Two steel masts of 20 mm square tube, 115 mm left and right of a robot's pan axis, need tying together at the top by a part that also carries the head's bearing housing and pan servo. From the pan axis: the housing's 84 mm flange stands on top, with four M4 screws at 45° on a 72 mm circle and a 40 mm bore that must stay open. The servo body stands up through the part, from 49 to 83 mm toward the left mast and from 14 mm ahead to 44 mm behind. It shifts 4 mm either way to tension its belt, and has a plug on its outer side. Its sliding plate hangs below on M4 screws at (38, −38), (38, 38) and (78, −36), counted toward the left mast and backward. An M6 screw holds a locating pin over each mast.

The belt pulls with up to 109 N. A shell is lowered past, so stay within 130 mm sideways and 60 mm fore and aft. 200 a year.

The part is welded to steel masts, so it is steel too, laser-cut flat from 4 mm plate. The threads settle the thickness: M4 gets nearly six turns and M6 four, with no loose nuts in places no spanner reaches once the shell is on. The belt runs about 20 mm below the plate, so its 109 N pull also bends the plate, with 2.2 N m. Where the servo's 60 mm window and a screw hole leave only 34 mm of the 98 mm width, that is at most about 24 N/mm², which is small for steel.

The outline follows what it carries: 252 mm long, narrow over the masts and 98 mm wide at the middle, so it passes the shell. The servo's window runs from 45 to 101 mm. That leaves exactly the 4 mm of take-up toward the housing and 18 mm on the far side for take-up and plug. It also stops 4 mm short of the mast, which leaves room for the weld. Behind the window a 7 mm strip remains, enough to close the frame round it.

The model, in build123d:

```python
"""Neck plate. Ties the masts. The pan servo stands up through its window, which has room for the belt's take-up and for the servo's plug."""

import math
from build123d import *

PLATE_T = 4
TUBE = 20
POST_X = 115
HOUSING_PCD = 72
BELT_CENTRES = 66
SERVO = (58, 34, 44)
SERVO_NOSE = 14
BELT_TAKE_UP, SLIDE_SCREWS = 4, [(38, -38), (38, 38), (78, -36)]  # the servo plate's slots, and its screws clear of pulleys and belt
CUT = Mode.SUBTRACT


def sin(angle):
    return math.sin(math.radians(angle))


def cos(angle):
    return math.cos(math.radians(angle))


def circle(d, count, start=0):
    return [(d / 2 * cos(start + 360 * k / count), d / 2 * sin(start + 360 * k / count)) for k in range(count)]


def shape(plane, radius, *corners):
    """A closed outline with rounded corners."""
    with BuildSketch(plane) as s:
        with BuildLine():
            FilletPolyline(*corners, radius=radius, close=True) if radius else Polyline(*corners, close=True)
        make_face()
    return s.sketch


MASTS = [(POST_X, 0), (-POST_X, 0)]
HOUSING_BORE = 40

edge, (length, width, _) = POST_X + TUBE / 2 + 1, SERVO
near, far = BELT_CENTRES - width / 2 - BELT_TAKE_UP, POST_X - TUBE / 2 - 4
with BuildPart() as p:
    extrude(shape(Plane.XY, 6, (-edge, -16), (-60, -46), (100, -46), (edge, -16), (edge, 16), (105, 52), (20, 52), (-60, 46), (-edge, 16)), PLATE_T, (0, 0, 1))
    with BuildSketch():
        Circle(HOUSING_BORE / 2)
        with Locations(((near + far) / 2, length / 2 - SERVO_NOSE)):
            RectangleRounded(far - near, length + 2, 4)
        for points, d in ((circle(HOUSING_PCD, 4, 45) + SLIDE_SCREWS, 4), (MASTS, 6)):
            with Locations(*points):
                Circle(d / 2)
    extrude(amount=PLATE_T, mode=CUT)

result = p.part
```
